A navigation light has to stand on top of a boat's antenna arch, and the arch's top bar is only a round 25 mm aluminium tube. Design what goes between them and how it is fixed to the tube; 20 a year.

Datum: the light's centre, on the line along the top of the tube. The light has a flat foot 76 across, is 84 across at its widest, 159 high and weighs 0.24 kg. Two M5 threads in the foot lie 28 to each side, square to the tube, and are screwed from below. The tube is straight for 36 outboard of the light and much further inboard. The light's cable leaves inboard.

Spray, sun, engine-free but constant shaking on the trailer, and people who grab the arch.

The light weighs little, so what matters is a broad, flat seat and a long weld on a round tube. A plain plate of 6061-T6 does it, 4 mm thick, laser-cut with its two holes and laid along the top of the tube. It is the same kind of alloy as the tube and welds to it directly.

It is 90 wide, so it covers the light's 84 with 3 to spare at each side. The screws at ±28 fall well outside the 25 mm tube, and a key reaches them from below.

Along the tube the plate reaches 45 outboard and 85 inboard of the light. That makes it 130 long, and the tube's straight part supports about 120 of this for the weld. The corners have a 20 mm radius, because people take hold of the arch here. The laser leaves the edges sharp enough to cut a hand, so the plate is tumbled before it is welded on, until they are rounded by at least 0.3 mm all round; the model draws them square. It is then washed, and brushed where the weld goes, because what the tumbling leaves behind would make the weld porous. The holes are 5.5 for M5.

The model, in FreeCAD:

```python
"""Light shelf."""

import FreeCAD as App
import Part
from FreeCAD import Vector

UP = Vector(0, 0, 1)
SIDES = (-1, 1)
CLEAR = {3: 3.4, 4: 4.5, 5: 5.5, 6: 6.6, 8: 9, 10: 11}
LIGHT_PITCH = 56
SHELF = (90, 130)
BRACKET_T = 4


def drill(shape, points, way, d, depth):
    return shape.cut([Part.makeCylinder(d / 2, depth, point, way) for point in points])


shelf = Part.makeBox(SHELF[0], SHELF[1], BRACKET_T, Vector(-SHELF[0] / 2, SHELF[0] / 2 - SHELF[1], 0))
corners = [e for e in shelf.Edges if e.BoundBox.ZLength > BRACKET_T / 2]
shelf = shelf.makeFillet(20, corners)  # drawn square; tumbling rounds the edges by at least 0.3 before the plate is welded on
shelf = drill(shelf, [Vector(s * LIGHT_PITCH / 2, 0, 0) for s in SIDES], UP, CLEAR[5], BRACKET_T)

result = shelf
Part.show(result)
```
